- Hangs a spray nozzle under a drone's boom, a plain 16 mm aluminium tube.
- Datum: the tube's axis.
- The nozzle has an 11 mm square lug, 10 mm long, on top. Its shoulder is 21 mm below the datum, and a 3.4 mm hole crosses the lug 16.5 mm below, square to the boom.
- Hose ports, 13 mm across, run along the boom 28 mm below the datum, so nothing may reach lower than the shoulder.
- The flat spray fan must stay in line with the boom. The depot moves nozzles along it to suit the crop.
- Load: up to 47 g of nozzle plus the tug of an 8 mm hose, and 3 g landings.
- Crop chemicals all day.
- Make 8,000 a year.

Moving the nozzle along an undrilled tube calls for a friction clamp. This is a one-piece split collar, 24 mm long with a 3 mm wall, moulded in PA6-GF30. Two M3 screws across its ears close the 2 mm slit. The ears point up, away from the hoses.

Below the collar is a 17 mm square boss that ends at the nozzle's shoulder. Its socket is 11.1 mm square, so the lug can't turn and the fan stays in line with the boom. Nearly 3 mm of wall remains round it. An M3 cross bolt only has to keep the nozzle from dropping out.

The collar is moulded along its axis and parted in the middle, so the bore is tightest there and opens slightly toward both ends. One slide forms the square socket. The screw holes lie across the draw and are drilled in a jig.

The part in CadQuery (millimetres):

```python
"""Nozzle clamp."""

import math
import cadquery as cq

WALL = 3
DRAFT = 1
CORE_DRAFT = 0.6
CLEAR = {3: 3.4, 4: 4.5, 5: 5.5, 6: 6.6}
EAR_L, EAR_W, EAR_SCREW, SLIT = 10.5, 11, 6, 2
BOOM_D = 16
NOZZLE_CLAMP_L = 24
NOZZLE_CLAMP_SCREWS = (-6, 6)
NOZZLE_SEAT = -21
NOZZLE_BOSS = 17
NOZZLE_LUG, NOZZLE_LUG_L, NOZZLE_BOLT = 11, 10, -16.5


def lean(angle, length=1):
    return length * math.tan(math.radians(angle))


def slit_collar(bore, length, screws):
    """A collar about Z with two ears toward +X. It is tightest at z = 0 and has draft toward each of its ends."""
    r = bore / 2
    end = length / 2
    spare = lean(CORE_DRAFT, end)
    ears = (
        cq.Workplane("XY", origin=(r + (EAR_L - 2) / 2, 0, 0))
        .rect(EAR_L + 2, EAR_W)
        .extrude(end, taper=CORE_DRAFT)
    )
    slit = (
        cq.Workplane("YZ")
        .polyline([
            (-SLIT / 2, 0),
            (SLIT / 2, 0),
            (SLIT / 2 + spare, end),
            (-SLIT / 2 - spare, end),
        ])
        .close()
        .extrude(r + 2 * EAR_L)
    )
    holes = (
        cq.Workplane("XZ")
        .pushPoints([(r + EAR_SCREW, z) for z in screws])
        .circle(CLEAR[3] / 2)
        .extrude(EAR_W, both=True)
    )
    return (
        cq.Workplane(obj=cq.Solid.makeCone(r + WALL + spare, r + WALL, end))
        .union(ears)
        .cut(cq.Workplane(obj=cq.Solid.makeCone(r, r + spare, end)))
        .cut(slit)
        .mirror("XY", union=True)
        .cut(holes)
    )


def make_nozzle_clamp():
    """Its square socket sets the nozzle's ports and fan along the boom; a cross bolt keeps the nozzle in."""
    half = NOZZLE_BOSS / 2
    x0, x1 = NOZZLE_SEAT, -half / 2
    depth = NOZZLE_LUG_L + 1
    mouth = NOZZLE_LUG + 0.1 + 2 * lean(CORE_DRAFT, depth)
    socket = (
        cq.Workplane("YZ", origin=(NOZZLE_SEAT + NOZZLE_LUG_L + 0.3 - depth, 0, 0))
        .rect(mouth, mouth)
        .extrude(depth, taper=CORE_DRAFT)
    )
    bolt = (
        cq.Workplane("XZ", origin=(NOZZLE_BOLT, 0, 0))
        .circle(CLEAR[3] / 2)
        .extrude(NOZZLE_BOSS, both=True)
    )
    return (
        cq.Workplane("XY", origin=((x0 + x1) / 2, 0, 0))
        .rect(x1 - x0, NOZZLE_BOSS)
        .extrude(half, taper=DRAFT)
        .mirror("XY", union=True)
        .cut(cq.Workplane("XY").circle(BOOM_D / 2 + 1).extrude(NOZZLE_CLAMP_L / 2, both=True))
        .union(slit_collar(BOOM_D, NOZZLE_CLAMP_L, NOZZLE_CLAMP_SCREWS))
        .cut(socket)
        .cut(bolt)
    )


result = make_nozzle_clamp()
```
